At the back of a quadcopter's camera cage the two side walls end free. Tie them together at the top with one piece that also stops the battery, which lies just behind, from sliding into the video unit.

Use the point midway between the two fixing threads as datum, on the walls' flat rear faces. The M2 threads are 12 mm to each side and run forward. The screws have button heads 3.7 mm across and 1.2 mm high, and must not stand out, since the pack begins 5 mm behind the faces. The walls' outer sides are 14.6 mm from the centre.

A 92 g pack at four times its weight pushes forward with 3.6 N, at about the height of the threads. Used outdoors. Yearly number: 10,000.

I make it a flat frame 3 mm thick, which leaves 2 mm to the pack. Its varying outline comes cheaply from a die, so it is A380, die-cast with the parting at its front face, then tumbled and painted.

The screw seats are sunk 1.5 mm, so the 1.2 mm heads lie below the surface with 1.5 mm of metal under them.

A window through the middle saves metal. The lower bar that remains is about 2.7 mm high and takes the pack's push: 3.6 x 24 / 4 / 4.0 = 5.4 MPa. Above it the frame rises to a crown 11.6 mm over the screws, with legs about 2.7 mm wide.

At each side a horn rises outward and runs 3.5 mm forward along the wall, about 0.2 mm clear of it. Outline and horns taper away from the parting face, so the die needs no slides.

The model, in FreeCAD:

```python
"""Rear arch. x points to the right, y forward and z up; the brief's datum lies at (0, 9.8, 42). The cheeks are the side walls."""

import math
import FreeCAD as App
import Part
from FreeCAD import Vector

CAST_DRAFT = 2.0
M2_CLEAR = 2.2
HEAD_D = 3.7
CHEEK_REAR = 9.8
ARCH_SCREW = (12.0, 42.0)
ARCH_Y, ARCH_SINK = 6.8, 1.5
ARCH = [(8, 39.6, 1), (10, 37.6, 0.6), (13.6, 37.6), (14.2, 38.4), (16.5, 38, 0.5), (16.5, 46, 1), (18.8, 50.8, 0.4),
        (17.3, 51.9, 0.4), (14.6, 46.6, 0.6), (12.2, 46.6, 0.6), (5, 53.6, 0.8)]
HORN = [(CHEEK_REAR, [(14.8, 38.6), (16.4, 38.6), (16.4, 46), (18.4, 50.4), (17.2, 51.3), (14.8, 46.5)]),
        (13.3, [(14.9, 45), (16, 45), (16, 45.8), (16.2, 46.4), (15.2, 46.8), (14.9, 46.1)])]
ARCH_WINDOW = [(8.4, 42.4, 0.6), (9.4, 43.6, 0.6), (9.4, 45.2, 0.6), (3.7, 51.2, 0.8)]


def whole(half):
    """The closed outline of which this is the right half."""
    return [*half, *[(-p[0], *p[1:]) for p in reversed(half)]]


def joined(runs):
    """A wire of arcs (start, middle, end) and sharp corners (point,), with straight lines between them."""
    edges = []
    for run, following in zip(runs, runs[1:] + runs[:1]):
        if len(run) == 3:
            edges.append(Part.Arc(*run).toShape())
        edges.append(Part.LineSegment(run[-1], following[0]).toShape())
    return Part.Wire(edges)


def outline(corners, y, grow=0.0):
    """The wire at y through corners (x, z, radius), given from +x toward +z, moved outward by grow."""
    points, runs = [Vector(c[0], y, c[1]) for c in corners], []
    for k, (corner, point) in enumerate(zip(corners, points)):
        into = (point - points[k - 1]).normalize()
        out = (points[(k + 1) % len(points)] - point).normalize()
        turn = math.atan2(into.x * out.z - into.z * out.x, into.dot(out))
        outward = Vector(into.z + out.z, 0, -into.x - out.x).normalize()
        point = point + outward * (grow / math.cos(turn / 2))
        if len(corner) > 2:
            radius = math.copysign(corner[2], turn) + grow
            leg = radius * math.tan(turn / 2)
            runs.append((point - into * leg, point - outward * (radius / math.cos(turn / 2) - radius), point + out * leg))
        else:
            runs.append((point,))
    return joined(runs)


def drafted(shape, start, end, draft):
    """An outline raised from y = start to y = end; it narrows by the draft, or widens if that is negative."""
    grow = -abs(end - start) * math.tan(math.radians(draft))
    return Part.makeLoft([outline(shape, start), outline(shape, end, grow)], True, True)


def post(at, diameter, start, end, draft):
    """A drafted round core pin from y = start toward the tail, of that diameter at its start."""
    height = start - end
    return Part.makeCone(diameter / 2, diameter / 2 - height * math.tan(math.radians(draft)), height,
                         Vector(at[0], start, at[1]), Vector(0, -1, 0))


def twins(*solids):
    """Each solid of the right side, and its mirror image."""
    return [t for s in solids for t in (s, s.mirror(Vector(0, 0, 0), Vector(1, 0, 0)))]


arch = drafted(whole(ARCH), CHEEK_REAR, ARCH_Y, CAST_DRAFT)
arch = arch.cut(drafted(whole(ARCH_WINDOW), CHEEK_REAR, ARCH_Y, -3))
# the horns reach forward outside the cheeks
horn = Part.makeLoft([outline(section, y) for y, section in HORN], True, True)
arch = arch.multiFuse(twins(horn)).removeSplitter()
arch = arch.cut(twins(post(ARCH_SCREW, HEAD_D + 0.4, ARCH_Y + ARCH_SINK, ARCH_Y - 1, -3),
                      post(ARCH_SCREW, M2_CLEAR + 0.3, CHEEK_REAR, ARCH_Y, -3)))

result = arch.removeSplitter()
Part.show(result)
```
